- Closes the magnetic circuit behind the magnets of a small outrunner motor, and holds them as they spin.
- Fourteen arc magnets are glued inside: 19 degrees wide, 7 mm high and 0.21 g each, from 11.7 to 12.68 mm radius. Their upper ends stand 0.65 mm out of the ring, in notches in the bell.
- The expected field in the air gap is 1.1 T.
- The ring itself is glued into a light aluminium bell, entering with its upper end. Room: a bore 27.6 mm in diameter and 8.2 mm deep, up to a shoulder.
- Top speed is 44,600 rpm, without load on a full battery of 25.2 V.
- Every gram counts, since it spins on a drone. Grass and damp air reach it.
- 24,000 a year.

The wall has to carry half of each magnet's flux to either side. A magnet is 3.9 mm wide at the gap, so a ring 8 mm high with a wall of 1.085 mm sees 1.1 × 1.94 × 7 / (1.085 × 8) = 1.7 T. That is about as much as mild steel carries well. At 0.8 mm it would need 2.3 T and saturate; a thicker wall only adds weight.

Strength is no issue. At top speed the ring's own mass gives 30 MPa and the magnets add 14 MPa, against a yield of 235.

I turn and bore it from S235 steel tube in one chucking, so that bore and outside run true to each other, then part it off. The bore is 25.4 mm and the outside 27.57 mm. A 0.3 mm chamfer on the upper outer edge leads it into the bell. Nickel plating keeps rust away.

The part in CadQuery (millimetres):

```python
"""Flux ring."""

import cadquery as cq

STATOR_D = 23
AIR_GAP = 0.2
MAGNET_T = 1
RING_ID = STATOR_D + 2 * (AIR_GAP + MAGNET_T)
RING_OD = 27.6
RING_H = 8
GLUE_GAP = 0.03

ring = (
    cq.Workplane("XY")
    .circle((RING_OD - GLUE_GAP) / 2)
    .extrude(RING_H)
    .faces(">Z")
    .edges()
    .chamfer(0.3)
    .faces(">Z")
    .workplane()
    .hole(RING_ID)
)

result = ring
```
